The socket joins a telescopic pole to the tilt joint of a window brush. Datum: centre of the tilt axis, which is x; z runs toward the pole.

- Pole tip: male thread, taken as Tr 22 x 3 and 24 mm long. No real tip has been measured, so the form may still change.
- Tilt joint: the mating disc fills x 0 to 13 within 16 mm of the axis. It has 36 radial teeth, 1.4 mm high at the rim, with their middle plane at x 0. A stop beside it needs the space up to z 17.5.
- An M6 x 35 hexagon bolt clamps the joint. Its head is on this part and must not turn; the nut lies at x 15.5 to 20.7.
- An 8 mm hose inside the pole must be able to come out at the front.
- 60 N along the pole, 8.4 N m of twist about it.
- Outdoors and wet; 6,000 a year.

With the thread's form unsettled, the socket is moulded in PA6-GF30 with a plain bore and the thread is cut on a lathe. A small change then needs no new mould.

The bore is turned to 19 mm and the thread starts 6 mm inside a flared mouth. A 4.15 mm groove lets the tool run out. The wall over that groove is 2.6 mm, and the outside widens to 32 mm at the mouth.

At the other end half of the body is cut away for the mating disc, and the remaining half carries the matching teeth. The bolt head seats 10 mm from the centre in a hexagonal pocket with crush ribs. That leaves 25 mm of bolt on the other side, past the end of the nut.

A 14 x 10.5 mm opening at z 31 lets the hose out. Four flutes and a pocket behind the teeth take out plastic; the flutes leave about 1.7 mm of wall at their inner corners. The mould parts down the front, with slides for bore and opening.

CAD program (FreeCAD, mm):

```python
"""Socket. The pole thread is cut on the lathe in place of an unscrewing core"""

import FreeCAD as App
import Part
from FreeCAD import Vector
from math import cos, radians, sin, sqrt, tan

DRAFT = 1
RIB = 2.5
NECK_WALL = 3
NECK_D = 26
DISC_D, DISC_RIM, DISC_BACK_D, TEETH, TOOTH_H = 32, 4, 22, 36, 1.4
DISC_POCKET = 7.5
HORN_T = 4.5
SOCKET_L, MOUTH_D, WAIST_Z, SOCKET_FOOT = 110, 32, 60, 17.5
HOSE_Z, HOSE_D, HOSE_L = 31, 11, 14
FLUTE_FROM, FLUTE_TO, FLUTE_AT = 21, 60, 7.5
POLE_MAJOR, POLE_MINOR, POLE_PITCH, POLE_FLANKS = 22.5, 19, 3, 30  # Euro pole thread, taken as Tr 22 x 3 (ISO 2904)
POLE_LEAD_IN, POLE_L, POLE_ROOT_W, POLE_RELIEF = 6, 24, 1.1, 4.15
BOLT_HOLE = 6.3
HEX_AF = 10
HEAD_H = 4
ANGLE_SEAT = 10
RIBBED_AF = 9.7
HALF = NECK_D / 2
TOOTH_ROOT = TOOTH_H / 2 + 0.1
ANGLE_HEAD = App.Placement(Vector(-ANGLE_SEAT, 0, 0), App.Rotation(Vector(0, 1, 0), -90))

O = Vector(0, 0, 0)
X, Y, Z = Vector(1, 0, 0), Vector(0, 1, 0), Vector(0, 0, 1)


def polygon(points):
    """Closed wire through the points"""
    return Part.makePolygon(points + points[:1])


def outline(points):
    """Closed wire through (x, z) points in the XZ plane"""
    return polygon([Vector(x, 0, z) for x, z in points])


def revolved(points):
    """Solid of revolution about z"""
    return Part.Face(outline(points)).revolve(O, Z, 360)


def hexagon(af, z):
    r = af / cos(radians(30)) / 2
    return polygon([Vector(r * cos(radians(60 * k)), r * sin(radians(60 * k)), z) for k in range(6)])


def rectangle(length, width, z):
    x, y = length / 2, width / 2
    return polygon([Vector(-x, -y, z), Vector(x, -y, z), Vector(x, y, z), Vector(-x, y, z)])


def slot(centre, across, length, width):
    """Slot that stands along z, its width along the vector across"""
    side, up, tip = across * (width / 2), Vector(0, 0, (length - width) / 2), Vector(0, 0, length / 2)
    a, b = centre + up + side, centre + up - side
    c, d = centre - up - side, centre - up + side
    return Part.Wire([
        Part.Arc(a, centre + tip, b).toShape(),
        Part.LineSegment(b, c).toShape(),
        Part.Arc(c, centre - tip, d).toShape(),
        Part.LineSegment(d, a).toShape(),
    ])


def placed(shape, placement):
    shape.Placement = placement * shape.Placement
    return shape


def head_pocket():
    """A bolt's head is pressed in between six tapered crush ribs; z = 0 is its seat"""
    af, grow = HEX_AF + 0.2, 2 * HEAD_H * tan(radians(DRAFT))
    pocket = Part.makeLoft([hexagon(af, 0), hexagon(af + grow, HEAD_H)], True)
    rib = Part.makeCone(0.7, 0.5, HEAD_H, Vector(RIBBED_AF / 2 + 0.7, 0, 0))
    ribs = [rib.rotated(O, Z, 30 + 60 * k) for k in range(6)]
    return pocket.cut(ribs)


def disc_cuts():
    """What the mould takes from a toothed disc about z: grooves, relief, pockets, notches and bolt hole. The teeth's middle plane is z = 0."""
    inner, slope = DISC_BACK_D / 2 - 1, TOOTH_H / DISC_D
    sections = []
    for r in (inner - 1, DISC_D / 2 + 1):
        w = 1.5 * r * tan(radians(180 / TEETH))
        sections.append(
            polygon([Vector(r, 0, slope * r), Vector(r, -w, -2 * slope * r), Vector(r, w, -2 * slope * r)])
        )
    groove = Part.makeLoft(sections, True, True)
    grooves = [groove.rotated(O, Z, 360 * k / TEETH) for k in range(TEETH)]
    relief = Part.makeCylinder(inner, 2 * TOOTH_ROOT, Vector(0, 0, -TOOTH_ROOT))

    # six spokes lead the bolt's pull out to the teeth
    shrink = DISC_POCKET * tan(radians(DRAFT))
    outer_r, inner_r = inner - 0.9, HEX_AF / 2 + 1.5
    spoke = Part.Face(polygon([
        Vector(-DISC_D / 2, -RIB / 2, 0),
        Vector(-DISC_D / 2, RIB / 2, 0),
        Vector(-DISC_D / 2, RIB / 2 + shrink, DISC_POCKET),
        Vector(-DISC_D / 2, -RIB / 2 - shrink, DISC_POCKET),
    ])).extrude(Vector(DISC_D, 0, 0))
    spokes = [spoke.rotated(O, Z, 60 * k) for k in range(3)]
    hub = Part.makeCone(inner_r, inner_r + shrink, DISC_POCKET)
    pockets = Part.makeCone(outer_r, outer_r - shrink, DISC_POCKET).cut([hub] + spokes).rotated(O, Z, 30)

    grow = 2 * HALF * tan(radians(2 * DRAFT))
    notch = Part.makeLoft(
        [rectangle(6, 5.6, DISC_RIM), rectangle(6 + grow, 5.6 + grow, DISC_RIM + HALF)], True
    ).translated(Vector(DISC_BACK_D / 2 + 3.4, 0, 0))
    notches = [notch.rotated(O, Z, -132 + 44 * k) for k in range(7)]
    bolt_hole = Part.makeCone(BOLT_HOLE / 2, BOLT_HOLE / 2 + 0.25, HALF + 1, Vector(0, 0, -1))
    return relief.fuse(grooves).fuse(pockets).fuse(notches).fuse(bolt_hole)


def make_disc():
    """Its face stands beyond the crests, so that the grooves leave them pointed."""
    disc = revolved([(0, -0.55 * TOOTH_H), (DISC_D / 2 - 0.05, -0.55 * TOOTH_H), (DISC_D / 2, TOOTH_ROOT), (DISC_D / 2 - 0.04, DISC_RIM),
                     (DISC_BACK_D / 2, HALF), (0, HALF)])
    # the seam goes to the side that the arm covers
    return disc.rotated(O, Z, 180)


def socket_bore():
    """Hose passage, the thread's core and the lead-in for the pole tip"""
    core, floor = POLE_MINOR / 2 - 0.1, SOCKET_FOOT + 3.5
    bore = revolved([(0, floor), (core - 0.8, floor), (core, SOCKET_L - POLE_LEAD_IN), (MOUTH_D / 2 - NECK_WALL, SOCKET_L), (0, SOCKET_L)])
    # cores the arm above the disc
    depth = floor - DISC_BACK_D / 2 - 0.5
    shrink = depth * tan(radians(7))
    r1, x1 = core - 0.9, NECK_WALL
    r2, x2 = r1 - shrink, x1 + shrink
    sections = []
    for r, x, z in ((r1, x1, floor), (r2, x2, floor - depth)):
        y = sqrt(r**2 - x**2)
        start, end = Vector(-x, y, z), Vector(-x, -y, z)
        sections.append(Part.Wire([
            Part.Arc(start, Vector(-r, 0, z), end).toShape(),
            Part.LineSegment(end, start).toShape(),
        ]))
    arm = Part.makeLoft(sections, True)
    return bore.fuse(arm)


def hose_opening():
    grow = 2 * 2 * NECK_D * tan(radians(DRAFT))
    return Part.makeLoft([
        slot(Vector(0, 0, HOSE_Z), X, HOSE_L, HOSE_D - 0.5),
        slot(Vector(0, -2 * NECK_D, HOSE_Z), X, HOSE_L + grow, HOSE_D - 0.5 + grow),
    ], True)


def make_socket_blank():
    """The socket as moulded; z runs from the angle joint's axis toward the pole."""
    disc = App.Placement(O, App.Rotation(Vector(1, 0, -1), 180))
    socket = revolved([(0, 0), (HALF - 0.5, 0), (HALF, SOCKET_FOOT), (HALF, WAIST_Z), (MOUTH_D / 2, SOCKET_L), (0, SOCKET_L)])
    top = max(socket.Faces, key=lambda face: face.CenterOfMass.z)
    socket = socket.makeFillet(1, top.Edges)
    # room for the link's disc
    room = Part.Face(outline(
        [(-TOOTH_ROOT, 0), (HALF, 0), (HALF, SOCKET_FOOT + 3), (HORN_T + 3, SOCKET_FOOT + 0.1), (-TOOTH_ROOT, SOCKET_FOOT - 0.05)]
    )).translated(Vector(0, -HALF, 0)).extrude(Vector(0, 2 * HALF, 0))
    socket = (
        socket.cut(room)
        .fuse(placed(make_disc(), disc))
        .cut(placed(disc_cuts(), disc))
        .cut(socket_bore())
        .cut(hose_opening())
        .cut(placed(head_pocket(), ANGLE_HEAD))
    )
    # flutes
    flute_l, grow = FLUTE_TO - FLUTE_FROM, 2 * HALF * tan(radians(2 * DRAFT))
    start = Vector(FLUTE_AT, FLUTE_AT + 4, (FLUTE_FROM + FLUTE_TO) / 2)
    flute = Part.makeLoft([
        slot(start, Y, flute_l, 8),
        slot(start + Vector(HALF, 0, 0), Y, flute_l + grow, 8 + grow),
    ], True)
    flutes = [flute, flute.mirror(O, Y)]
    flutes += [f.mirror(O, X) for f in flutes]
    return socket.cut(flutes)


end, inside = SOCKET_L - POLE_LEAD_IN - POLE_L, POLE_MINOR / 2 - 0.2
mouth_w = POLE_ROOT_W + (POLE_MAJOR - 2 * inside) * tan(radians(POLE_FLANKS / 2))
thread_profile = outline(
    [(inside, -mouth_w / 2), (POLE_MAJOR / 2, -POLE_ROOT_W / 2), (POLE_MAJOR / 2, POLE_ROOT_W / 2), (inside, mouth_w / 2)]
)
# the thread starts a quarter turn round, within the relief, and runs out past the mouth
helix = Part.makeLongHelix(POLE_PITCH, SOCKET_L - end + POLE_PITCH, inside, 0)
thread = (
    helix.makePipeShell([thread_profile], True, True)
    .rotated(O, Z, 90)
    .translated(Vector(0, 0, end - POLE_PITCH + 0.5 + POLE_PITCH / 4))
)
relief_at = Vector(0, 0, end - POLE_RELIEF)
socket = (
    make_socket_blank()
    .cut(Part.makeCylinder(POLE_MINOR / 2, SOCKET_L, relief_at))
    .cut(Part.makeCylinder(POLE_MAJOR / 2 + 0.1, POLE_RELIEF, relief_at))
    .cut(thread)
)

result = socket
Part.show(result)
```
